Spatter, grinding dust and fingers must stay out of the spur gears that turn a welding positioner's table. This part is the wall round them. It stands on the tilting head; the origin is the table's axis at the head's top face. x points to the pinion, y to the left of it, and angles run anticlockwise from x.

- Gear 268 mm across; pinion 52 mm across, at x = 155 mm.
- A bearing yoke over the pinion is 48 mm high and 102 mm long along y; its ends are 32 mm wide.
- A flat lid lies on the wall. The table turns at 53 mm height.
- The head ends 120 mm from the table's axis, toward 103° and 283°. Beyond its edges two floor plates, 2 mm thick and rounded to 150.5 mm radius, close the guard from below; they lie inside the wall.
- Motor screws, 16 mm across and 11.6 mm high, stand at (191.3, 31.4) and (127.7, −70.4).
- A 10 mm grease nozzle enters radially at 298°, 25.5 mm high.
- Hold-down tabs need plain wall at 0° and 225°.
- Yearly need: 300.

Nothing loads this wall but knocks and the grease gun, so 1.5 mm DC01 sheet will do. A strip about 1,014 mm long is laser-cut with its openings and rolled into a closed belt.

The belt follows gear and pinion: 153 mm radius round the table's axis, 50 mm round the pinion's, and straight runs between. One straight run passes the washer of the second motor screw with 6 mm. Where the curve round the pinion begins, the wall would stand on the first screw, so it has a notch 24 mm wide and 13 mm high. That leaves 4 mm beside the washer and 1.4 mm above the head.

The wall is 49 mm high. The lid then clears the yoke by 1 mm and still has 4 mm below the table for its own thickness and a gap. The nozzle's hole is 10.2 mm. The lower outside edge is rounded to 0.3 mm for the fitter's hands.

CAD program (FreeCAD, mm):

```python
"""Gear guard, built about the brief's origin with x to the pinion.

AXIS_X, HEAD_TOP, TABLE_TOP, PINION_ANGLE and NOZZLE_ANGLE are measured in the whole machine; GUARD.inverse() leads from there to the brief's origin.
"""

from math import acos, cos, degrees, radians, sin

import FreeCAD as App
import Part
from FreeCAD import Vector

WELD_GAP = 0.2
EDGE_R = 0.3  # brushed onto the cut edges of pieces that are too large to tumble
UP = Vector(0, 0, 1)
AXIS_X = 20  # table axis
HEAD_TOP = 510
TABLE_T = 15
TABLE_TOP = 578
TABLE_Z = TABLE_TOP - TABLE_T
FLANGE_T = 15
GEAR_M = 2.5
GEAR_TEETH = 106
GEAR_W = 25
PINION_TEETH = 18
PINION_ANGLE = 167
GEAR_Z = TABLE_Z - FLANGE_T - GEAR_W
GEAR_CENTRES = GEAR_M * (GEAR_TEETH + PINION_TEETH) / 2
GEARHEAD_PCD = 120
GEARHEAD_OFFSET = 20
GUARD_R, GUARD_NOSE_R, GUARD_T, GUARD_H, GUARD_NOTCH_W, GUARD_NOTCH_H = 153, 50, 1.5, 49, 24, 13
GUARD_TANGENT = degrees(acos((GUARD_R - GUARD_NOSE_R) / GEAR_CENTRES))
NOZZLE_ANGLE = 105
NOZZLE_D = 10
NOZZLE_L = 17


def polar(r, angle):
    return r * cos(radians(angle)), r * sin(radians(angle))


def circle_of(pcd, count, start=0):
    return [polar(pcd / 2, start + 360 * k / count) for k in range(count)]


PINION_XY = (AXIS_X + polar(GEAR_CENTRES, PINION_ANGLE)[0], polar(GEAR_CENTRES, PINION_ANGLE)[1])
MOTOR_XY = (PINION_XY[0], PINION_XY[1] + GEARHEAD_OFFSET)
MOTOR_SCREWS = [(MOTOR_XY[0] + x, MOTOR_XY[1] + y) for x, y in circle_of(GEARHEAD_PCD, 4, 45)]
GUARD = App.Placement(Vector(AXIS_X, 0, HEAD_TOP), App.Rotation(UP, PINION_ANGLE))
GUARD_NOTCH = GUARD.inverse().multVec(Vector(*MOTOR_SCREWS[2], HEAD_TOP))  # over a motor screw
NOZZLE = App.Placement(Vector(AXIS_X, 0, GEAR_Z + GEAR_W / 2), App.Rotation(UP, NOZZLE_ANGLE)) * App.Placement(
    Vector(GUARD_R, 0, 0), App.Rotation(Vector(0, 1, 0), 90)
)


def guard_outline(inset):
    """Round gear and pinion; the pinion lies along +x."""
    wide = [Vector(*polar(GUARD_R - inset, a), 0) for a in (GUARD_TANGENT, 180, -GUARD_TANGENT)]
    nose = [
        Vector(GEAR_CENTRES, 0, 0) + Vector(*polar(GUARD_NOSE_R - inset, a), 0)
        for a in (-GUARD_TANGENT, 0, GUARD_TANGENT)
    ]
    edges = [
        Part.Arc(*wide).toShape(),
        Part.LineSegment(wide[2], nose[0]).toShape(),
        Part.Arc(*nose).toShape(),
        Part.LineSegment(nose[2], wide[0]).toShape(),
    ]
    return Part.Face(Part.Wire(edges))


guard = guard_outline(0).extrude(Vector(0, 0, GUARD_H))
guard = guard.makeFillet(EDGE_R, [e for e in guard.Edges if e.CenterOfMass.z < 0.01])
guard = guard.cut(guard_outline(GUARD_T).extrude(Vector(0, 0, GUARD_H)))

notch = Part.makeBox(30, GUARD_NOTCH_W, 2 * GUARD_NOTCH_H, Vector(-15, -GUARD_NOTCH_W / 2, -GUARD_NOTCH_H))
notch = notch.transformed(App.Placement(GUARD_NOTCH, App.Rotation(UP, GUARD_TANGENT)).toMatrix())
guard = guard.cut(notch)

bore = Part.makeCylinder((NOZZLE_D + WELD_GAP) / 2, 2 * NOZZLE_L, Vector(0, 0, -NOZZLE_L))
guard = guard.cut(bore.transformed((GUARD.inverse() * NOZZLE).toMatrix()))

result = guard
Part.show(result)
```
